- Closes the top of a round gas burner, so that the mixture leaves through the side ports only.
- Lies loose on the burner head's flat top, z = 0: bore 58 mm, outside 71.7 mm. It must centre itself and lift off for washing.
- The head's ports open on its side, up to 3.4 mm below that top, where the head is about 72.5 mm across. Drips from pots must not run into them.
- Grate rods pass 27 mm above z = 0.
- Works at about 350 °C; cold spills fall on it.
- Quantity: 4,000 a year.

Weight alone holds this lid, so solid metal suits it. Hot-forged brass gives about 200 g and takes heat and spills. Only the seat and the spigot are turned afterwards.

The cap is 80 mm across and overhangs the ports by nearly 4 mm, so drips fall clear of them. The top falls from 6.5 mm at the centre to 4.5 mm at the edge, so liquid runs off.

A spigot, 57.6 mm in diameter and 2 mm long, centres the cap with 0.4 mm of play. That lets it come off when hot or dirty, and the spigot ends 1.4 mm above the ports.

The underside is hollowed to leave 3 mm at the centre. This saves brass and gives the mixture more room above the ports. Generous radii help the metal fill the die.

The model, in CadQuery:

```python
"""Burner cap."""

import cadquery as cq

HEAD_BORE = 58
BURNER_CAP_D, BURNER_CAP_EDGE, BURNER_CAP_H, BURNER_CAP_SPIGOT, SEAT_PLAY = 80, 4.5, 6.5, 2, 0.4


def turned(*points, corners={}):
    """A solid of revolution about z from (radius, z) points; corners: point number to fillet radius."""
    profile = cq.Sketch().polygon([*points, points[0]])
    for i, radius in corners.items():
        corner = cq.selectors.NearestToPointSelector((*points[i], 0))
        profile = profile.reset().vertices(corner).fillet(radius)
    return cq.Workplane("XZ").placeSketch(profile.reset()).revolve(360, (0, 0, 0), (0, 1, 0))


def burner_cap_blank(stock=0):
    """As forged, the seat and the spigot carry stock."""
    r, spigot, low = BURNER_CAP_D / 2, (HEAD_BORE - SEAT_PLAY) / 2 + stock, -BURNER_CAP_SPIGOT - stock
    return turned((0, BURNER_CAP_H), (r / 3, BURNER_CAP_H), (r - 0.3, BURNER_CAP_EDGE), (r, -stock), (spigot + stock / 4, -stock),
                  (spigot, low), (HEAD_BORE / 2 - 4, low), (HEAD_BORE / 2 - 6, 1), (r / 3, BURNER_CAP_H - 3), (0, BURNER_CAP_H - 3), corners={1: 30, 2: 1.5, 7: 3})


result = burner_cap_blank()
```
